This is the right thigh of a walking robot that falls on mats, sometimes onto its knees. Datum: the centre of the hip drive's output flange, which faces outward.
- Two equal drives, the knee's 153 mm below the hip's, flanges in one plane. Behind each flange: a 68 mm pilot to 8 mm deep, then a 92 mm case to 38 mm. Six M4 threads on an 81 circle in the case's front, one straight forward. The drives enter from the inner side.
- Links turn on both flanges: stay 2 mm below the flange plane.
- The shank folds up behind to 135°: between the drives, stay within 22 mm behind the line of their axes.
- Inner cover: M3 screws 24, 38 and 24 mm forward, at 57, 76.5 and 96 down.
- Lead clip outside: M3 screws 6.5 and 23.5 forward, 76.5 down.
- Loads: 811 N along the thigh, 33.5 Nm at each drive, 811 N on the front above the knee.
- Two a year.

Two cups joined by a hollow box hold the drives. Each cup is bored 92.6 mm in a drum of 100, leaving 3.7 mm of wall. A 6 mm web in front takes the case screws, countersunk so that nothing reaches the links turning past.

The box between has side walls of about 5 mm and an outer skin of 6, or 4.5 in its sunk panel. Its rear edge lies 19 mm behind the axes, clear of the folded shank. At mid-length the skin is 73 mm deep, so 33.5 Nm gives about 8 MPa in it alone, against 48 for PA12. Ribs tie the clip's screw bosses to the walls.

Above the knee a pad stands out 64 mm ahead of the axes. With its edges chamfered it meets the mat on about 38 × 24 mm, at 0.9 MPa.

It is printed in nylon powder, flat with the cups up, so the rings and the skin lie along the layers.

The part in build123d (millimetres):

```python
"""Right thigh, mirrored from the left one. That is drawn from the centre of the hip drive's flange: x forward, y down the leg, z outward. In the mirrored result x points back."""

import functools
from build123d import *

X, Y, Z = Vector(1, 0, 0), Vector(0, 1, 0), Vector(0, 0, 1)
INSERT_LEN = {3: 6, 4: 8, 5: 6}
SINK = {2.5: (2.6, 5.6), 4: (4.5, 9)}  # hole and countersink for ISO 10642
PLAY = 0.3  # a side, in printed seats
LEAD_IN = 0.6
ACT_D, ACT_LEN, ACT_FRONT, ACT_REAR = 92, 45, 8, 38
ACT_PILOT_D = 68
ACT_PCD = 81
RUN_GAP = 2  # between links that turn past each other
THIGH = 153
DRUM_R, CALF = 50, -19
THIGH_COVER_SCREWS = [(24, 57), (38, THIGH / 2), (24, THIGH - 57)]
PANEL = 1.5  # depth of sunk panels
THIGH_CLIP = (15, THIGH / 2)
CLIP_PITCH = 17
DOWN = (Align.CENTER, Align.CENTER, Align.MAX)
CUT = Mode.SUBTRACT


def facing(at, z, x=None):
    """A place at a point, with its z axis (and x axis) along the given directions."""
    return Location(Plane(origin=at, x_dir=x, z_dir=z))


def circle_of(d, count, start=0, z=0):
    return [Pos(0, 0, z) * Rot(0, 0, start + 360 * k / count) * Pos(d / 2, 0, 0) for k in range(count)]


def on(place, spots):
    return [place * spot for spot in spots]


def raised(spots, height):
    return [spot * Pos(0, 0, height) for spot in spots]


def on_wall(x, points, way=1):
    """Places on an upright wall across the robot, looking forward (1) or back (-1)."""
    return [facing((x, y, z), X * way, Y) for y, z in points]


def on_level(z, points, way=1):
    return [facing((x, y, z), Z * way, X) for x, y in points]


def posts(spots, d, depth, mode=Mode.ADD):
    """Round posts that reach down from each place."""
    with Locations(*spots):
        Cylinder(d / 2, depth, align=DOWN, mode=mode)


def holes(spots, d, depth):
    posts(spots, d, depth, CUT)


def insert_holes(spots, size):
    holes(spots, size + 1, INSERT_LEN[size] + 1.5)  # the insert's knurl, 0.6 larger, melts into the wall and is left out


def lead_in(place, d):
    with Locations(place):
        Cone(d / 2, d / 2 + LEAD_IN, LEAD_IN, align=DOWN, mode=CUT)


def countersinks(spots, size, depth):
    """Holes for countersunk screws, whose cones centre the piece and leave it no play."""
    hole, sink = SINK[size]
    holes(spots, hole, depth)
    with Locations(*spots):
        Cone(hole / 2, sink / 2, (sink - hole) / 2, align=DOWN, mode=CUT)


def outline(points, radius=0):
    """A flat polygon, with rounded corners if a radius is given."""
    face = Face(Wire.make_polygon([Vector(*p) for p in points]))
    face = face if face.normal_at().Z > 0 else -face
    return face.fillet_2d(radius, face.vertices()) if radius else face


CASE_FRONT = circle_of(ACT_PCD, 6, 30, -ACT_FRONT)
WEB_SCREWS = raised(CASE_FRONT, ACT_FRONT - RUN_GAP)


def actuator_cup(place):
    """Seat for an actuator that goes in from behind and is screwed to a web round its pilot."""
    holes([place * Pos(0, 0, -ACT_FRONT)], ACT_D + 2 * PLAY, ACT_LEN)
    holes([place], ACT_PILOT_D + 2 * PLAY, ACT_FRONT + 1)
    lead_in(place * Pos(0, 0, -ACT_REAR) * Rot(180, 0, 0), ACT_D + 2 * PLAY)
    countersinks(on(place, WEB_SCREWS), 4, ACT_FRONT)


HIP_DRIVE, KNEE_DRIVE = Rot(0, 0, 90), Pos(0, THIGH, 0) * Rot(0, 0, -90)


def clip_screws(at):
    return [(at[0] + s * CLIP_PITCH / 2, at[1]) for s in (1, -1)]


def thigh_outline():
    with BuildSketch() as sketch:
        with Locations((0, 0), (0, THIGH)):
            Circle(DRUM_R)
        add(outline([(0, 0), (46, 6), (46, 62), (56, 80), (57, 100), (57, THIGH + 4), (48, THIGH + 9), (CALF, THIGH), (CALF, 0)]))
    return sketch.sketch


@functools.cache
def make_left_thigh():
    """Holds the hip pitch and knee actuators; hollow between them, with a pad above the knee."""
    with BuildPart() as part:
        extrude(Plane.XY.offset(-RUN_GAP) * thigh_outline(), amount=RUN_GAP - ACT_REAR)
        chamfer(part.faces().sort_by(Axis.Z)[-1].edges(), 2)
        with BuildSketch(Plane.YZ.offset(55)):
            with Locations((112, -21)):
                RectangleRounded(42, 28, 3)
        extrude(amount=9)
        chamfer(part.faces().sort_by(Axis.X)[-1].edges(), 2)
        holes(on_wall(64, [(y, -21) for y in (99, 125)]), 3.5, 3)
        with BuildSketch(Plane.XY.offset(-ACT_FRONT)):
            add(outline([(CALF + 5, 30), (41, 30), (41, 64), (51, 82), (51, THIGH - 30), (CALF + 5, THIGH - 30)]))
            with Locations((0, 0), (0, THIGH)):
                Circle(DRUM_R + 1, mode=CUT)
            with Locations(*THIGH_COVER_SCREWS, *clip_screws(THIGH_CLIP)):
                Circle(5.5, mode=CUT)
            with Locations(clip_screws(THIGH_CLIP)[0]):
                Rectangle(4, THIGH, mode=CUT)
                Rectangle(100, 4, mode=CUT)
        extrude(amount=-ACT_REAR, mode=CUT)
        with BuildSketch(Plane.XY.offset(-RUN_GAP)):
            add(outline([(-10, 58), (20, 56), (39, 44), (39, 66), (47, 82), (47, THIGH - 40), (20, THIGH - 56), (-10, THIGH - 58)], 3))
        extrude(amount=-PANEL, mode=CUT)
        actuator_cup(HIP_DRIVE)
        actuator_cup(KNEE_DRIVE)
        insert_holes(on_level(-ACT_REAR, THIGH_COVER_SCREWS, -1) + on_level(-RUN_GAP - PANEL, clip_screws(THIGH_CLIP)), 3)
    return part.part


result = mirror(make_left_thigh(), Plane.YZ)
```
